Grippers and scanners bolt to this piece, and it passes their load to a force sensor behind it.

The front is ISO 9409-1-50-4-M6: four M6 threads on a 50 mm circle at 45°, a 63 mm spigot, a 31.5 mm recess, and a 6 mm pin hole on the same circle at 180°. The sensor lies 18.55 mm behind the front face. Its hub is 38 mm across, with a 12 mm bore, four 5.5 mm holes on a 25 mm circle at 45°, and two 6 mm dowel holes on that circle at 0° and 180°. Beyond the hub, thin spokes bend under load and must not be touched.

A fixed shell surrounds the flange from 6.5 to 18.55 mm behind the face, with a 63.6 mm bore. Coolant spray must not pass there. Tools weigh up to 12.5 kg, and the drive can put 54 N m through the joint. We make 5,000 a year.

It is one disc, turned from 6061-T6 bar and anodised, with the standard's face in front and the sensor's seat behind.

Behind, a boss 36 mm across stands 1 mm proud. Only it touches the sensor's hub, so the spokes stay free. A pilot of 11.96 mm centres the sensor, and four M5 screws clamp it. If the two 6 mm dowels took the whole 54 N m, each would bear 54 / 0.025 = 2160 N, or 72 MPa on its 5 mm depth.

No hole goes through, so spray cannot enter by way of the tool's threads. The front recess is 6.2 mm deep, which leaves 12.35 mm of floor for the M5 holes; about 1 mm stays closed below their drill points.

The rim runs 0.3 mm clear of the shell. A groove 0.9 mm deep and 2 mm wide holds an O-ring of 1.5 mm cord, squeezed to 1.2 mm. It seals softly and passes little force round the sensor.

The part in OpenSCAD (millimetres):

```openscad
// Tool flange. The origin lies on its axis, 116.55 mm behind the front face, which looks toward -z.

$fn = 96;
eps = 0.01;

TOOL_OFFSET = 116.55;
PITCH = [[2, 0.4], [3, 0.5], [4, 0.7], [5, 0.8], [6, 1], [8, 1.25]];
PILOT = 2;
TOOL_SPIGOT_R = 31.5;
TOOL_SPIGOT = 6.5;
TOOL_BOLT_R = 25;
TOOL_RECESS_R = 15.75;
TOOL_RECESS = 6.2;
TOOL_PIN = 6;
TOOL_ANGLES = [45, 135, 225, 315];
TOOL_COUNTERSINK = 7.4;
SENSOR_AT = -98;
SENSOR_HUB_R = 19;
SENSOR_HUB_BOLT_R = 12.5;
SENSOR_BORE_R = 6;
SENSOR_PIN_ANGLES = [0, 180];
SENSOR_PIN_DEPTH = 5;

TOOL_FRONT = TOOL_SPIGOT - TOOL_OFFSET;

// Places on a circle, each with its x pointing outward.
module around(r, angles, z = 0) {
    for (a = angles)
        rotate([0, 0, a]) translate([r, 0, z]) children();
}

// A hole along -z, with the drill's point beyond its depth.
module drilled(d, depth) {
    rotate_extrude()
        polygon([[0, -depth - d / 2 / tan(59)], [d / 2, -depth], [d / 2, eps], [0, eps]]);
}

// A blind thread along -z, drilled two pitches deeper.
module tapped(d, depth) {
    pitch = lookup(d, PITCH);
    drilled(d - pitch, depth + 2 * pitch);
    translate([0, 0, -depth]) cylinder(h = depth + eps, d = d);
}

// A 90 degree countersink along -z.
module countersink(d) {
    translate([0, 0, -d / 2]) cylinder(h = d / 2 + eps, r1 = 0, r2 = d / 2 + eps);
}

// radius, from, to
groove = TOOL_SPIGOT_R - 0.9;
low = TOOL_FRONT + 3;
high = TOOL_FRONT + 5;

face = -TOOL_OFFSET;
r = TOOL_SPIGOT_R;
back = SENSOR_AT - 1;
pilot_r = SENSOR_BORE_R - 0.02;
recess_chamfer = 0.5;
rim_chamfer = 0.8;
pilot_chamfer = 0.4;

module body() {
    rotate_extrude($fn = 192)
        polygon([
            [0, face + TOOL_RECESS],
            [TOOL_RECESS_R, face + TOOL_RECESS],
            [TOOL_RECESS_R, face + recess_chamfer],
            [TOOL_RECESS_R + recess_chamfer, face],
            [r - rim_chamfer, face],
            [r, face + rim_chamfer],
            [r, low],
            [groove, low],
            [groove, high],
            [r, high],
            [r, back - rim_chamfer],
            [r - rim_chamfer, back],
            [SENSOR_HUB_R - 1, back],
            [SENSOR_HUB_R - 1, SENSOR_AT],
            [pilot_r, SENSOR_AT],
            [pilot_r, SENSOR_AT + PILOT - pilot_chamfer],
            [pilot_r - pilot_chamfer, SENSOR_AT + PILOT],
            [0, SENSOR_AT + PILOT],
        ]);
}

difference() {
    body();

    around(TOOL_BOLT_R, TOOL_ANGLES, face) rotate([180, 0, 0]) {
        tapped(6, 9);
        countersink(TOOL_COUNTERSINK);
    }
    translate([-TOOL_BOLT_R, 0, face]) rotate([180, 0, 0])
        drilled(TOOL_PIN, 7);

    around(SENSOR_HUB_BOLT_R, TOOL_ANGLES, SENSOR_AT)
        tapped(5, 8.3);
    around(SENSOR_HUB_BOLT_R, SENSOR_PIN_ANGLES, SENSOR_AT)
        drilled(TOOL_PIN, SENSOR_PIN_DEPTH);
}
```
